- Backs a pair of push buttons on the front wall of a plastic drive cover, and marks them out for the finger.
- Datum: midpoint between the buttons, on the wall's outer face.
- Buttons: M6 threaded bodies at 8 mm to each side, with 8 mm flanges. Nuts behind the wall clamp them.
- Wall: 2.5 mm thick. It ends 13 mm to one side of the buttons' line, and curves away from 16 mm to the other.
- Load: finger pressure and the nuts' clamping force.
- Touched daily, indoors.
- Yearly quantity: 240.

The flanges are only 8 mm across and would dig into a plastic wall when the nuts are tightened. A metal plate spreads that force.

It is flat, so I laser-cut it from 1 mm 5052-H32 and need no tool for 240 a year. At 33 × 15 mm it stays on the straight part of the wall, with at least 5 mm to spare on the nearer side.

Two 6.3 mm holes, 16 mm apart, clear the M6 bodies and leave each flange a ring 0.85 mm wide to bear on. The corners are rounded to 2 mm, as fingers pass over them. Tumbling takes off the cut edge's burr, and black paint sets the buttons off from the cover.

CAD program (CadQuery, mm):

```python
"""Key plate."""

import cadquery as cq

KEYS = [(-8, 0), (8, 0)]
KEY_PLATE_T = 1

result = (
    cq.Workplane("XY")
    .box(33, 15, KEY_PLATE_T, centered=(True, True, False))
    .edges("|Z")
    .fillet(2)
    .faces(">Z")
    .workplane(origin=(0, 0, KEY_PLATE_T))
    .pushPoints(KEYS)
    .hole(6.3)
)
```
